A small vibrating track feeder has to be held 41.3 mm above its mounting plate, measured from the plate's top to the underside of the feeder's base. Two posts do this, 56 mm apart along the track.

The plate has a 9 mm hole at each post, counterbored from below to within 7.5 mm of its top face. The base is 44 mm wide and has an M8 thread, 14 mm deep, over each hole. The feeder's moving part, about 2.1 kg with its track, swings 0.4 mm each way at 50 Hz. That shakes the base with 2.1 x 0.0004 x 314² = 83 N, taken as all along the track and acting 150 mm above the plate's top. Fine height is set by jack screws under the plate, so the two posts must match each other more closely than they match the nominal. Indoors, dry. 24 a year.

The holes line up from plate to base, so the post can be a plain sleeve with one long screw through it. An M8 x 60 passes 7.5 mm of plate and 41.3 mm of post, and leaves 11.2 mm in the base's thread. The post needs no threads of its own.

The posts stand in line with the shaking, so they take it as push and pull: 83 x 150 / 56 = 222 N each. A tightened M8 clamps with thousands of newtons, and the joint never opens.

The outside is 25 mm, which gives a broad, stable seat and still lies well inside the 44 mm base. The bore is 9 mm, the normal clearance for M8.

It is turned from 6061-T6 bar and anodised. Turning faces the ends square to the bore, and a pair made in one setting comes out equal in length.

The model, in build123d:

```python
"""Carrier feeder post."""

from dataclasses import dataclass
from build123d import *

CLEARANCE = {3: 3.4, 4: 4.5, 5: 5.5, 6: 6.6, 8: 9, 10: 11, 12: 13.5}
TABLE_Z = 750
PART_Z = 926
ESCAPE = 25


@dataclass(frozen=True)
class Work:
    """A moulding that runs along the feeder's track. Of its sizes, only its level bears on the post's length."""
    name: str
    length: int
    width: float
    height: int
    level: float     # of its underside
    pocket: int      # depth of the pocket that holds it
    tip: float       # fingertips, above its underside
    key: tuple       # the spot whose height tells which way round it lies: x, y

    @property
    def floor(self):
        """Height of the track's floor: mouldings step down a little as they leave it."""
        return self.level + STEP_DOWN

    @property
    def feeder_z(self):
        """The middle of its linear feeder's leaves."""
        return self.floor - TRACK_FLOOR - FEEDER_BAR_H - FEEDER_GAP / 2

    @property
    def post(self):
        return self.feeder_z - FEEDER_GAP / 2 - FEEDER_BASE_H - FEEDER_PLATE_SEAT.position.Z - FEEDER_PLATE_T


STEP_DOWN = 0.3
CARRIER = Work("Carrier", 40, 20, 7, PART_Z, 3, 3.5, (-5, 0))
TRACK_Y = ESCAPE
TRACK_FLOOR = 10
FEEDER_X = 505
FEEDER_BAR_H = 20
FEEDER_BASE_H = 36
FEEDER_GAP = 50
FEEDER_PLATE_T = 16
JACK_GAP = 3
FEEDER_POST_D = 25
FEEDER_PLATE_SEAT = Pos(FEEDER_X, TRACK_Y, TABLE_Z + JACK_GAP)


def outline(points, plane=Plane.XY, rounded=()):
    """A polygon; rounded lists (corner's number, radius)."""
    with BuildSketch(plane) as sketch:
        Polygon(*points, align=None)
        for k, radius in rounded:
            fillet(sketch.vertices().sort_by_distance((*points[k], 0))[0], radius)
    return sketch.sketch


def spun(points, rounded=(), mode=Mode.ADD):
    """An outline in (radius, z), turned about z."""
    revolve(outline(points, Plane.XZ, rounded), Axis.Z, mode=mode)


d = FEEDER_POST_D
bore = CLEARANCE[8]
length = CARRIER.post

with BuildPart() as part:
    spun([(bore / 2, 0), (d / 2, 0), (d / 2, length), (bore / 2, length)])

result = part.part
```
